- Carries the terminal box where a printer's supply cable plugs in, beside a floor rail. One a year.
- Datum: the long edge of the rail's steel base, to which this part is welded. Their undersides are flush. They lie on the floor, or up to 7 mm above it where the rail is levelled, and the gap is then grouted.
- The box's centre is 215 mm out from that edge. Its four feet take M6 screws, at 90 mm each way across the rail and 25 mm each way along it. The feet are 4 mm thick and cover 204 × 74 mm.
- The rail's earth wire is also screwed down here with an M6 ring terminal, between rail and box.
- Load: the 1.5 kg box, 200 N of pull at the plug, and the odd boot.
- Nothing can be reached from below. Wet cement dust.

Since nobody can hold a nut underneath, every screw needs a thread in the part itself. That sets the thickness: an M6 × 12 screw through a 4 mm foot reaches 8 mm down, so a 10 mm bar holds it fully and keeps its tip off the floor.

The part is an 80 × 10 mm flat bar in S235, sawn to 325 mm, which welds straight to the rail's base. The outer pair of threads lies 305 mm from the rail and leaves 20 mm of bar beyond it. The 80 mm width covers the 74 mm feet.

The earth thread sits 40 mm from the rail. The box's feet begin at 113 mm, so the terminal has room. Both ends get a 0.3 mm break, filed by hand.

CAD program (CadQuery, mm):

```python
"""Box bearer."""

import cadquery as cq

BOTH = (1, -1)
EDGE_BREAK = 0.3  # filed on the cut edges of pieces that are too long to tumble
COLUMN_X = 3110
BASE_W = 150
FLOOR_CHAIN_X = 3400
SLEEPER = (280, 50, 10)
SLEEPER_X, BEARER = COLUMN_X + BASE_W / 2, (325, 80, SLEEPER[2])
FLOOR_BOX_FEET = (90, 25)
RAIL_EARTH = 40


def four(a, b):
    return [(a * i, b * j) for i in BOTH for j in BOTH]


def make_box_bearer():
    spots = [(FLOOR_CHAIN_X - SLEEPER_X + x, y) for x, y in four(*FLOOR_BOX_FEET)] + [(RAIL_EARTH, 0)]
    return (
        cq.Workplane("XY")
        .box(*BEARER, centered=(False, True, False))
        .pushPoints(spots)
        .circle(6 / 2)
        .cutThruAll()
        .faces("<X or >X")
        .edges()
        .chamfer(EDGE_BREAK)
    )


result = make_box_bearer()
```
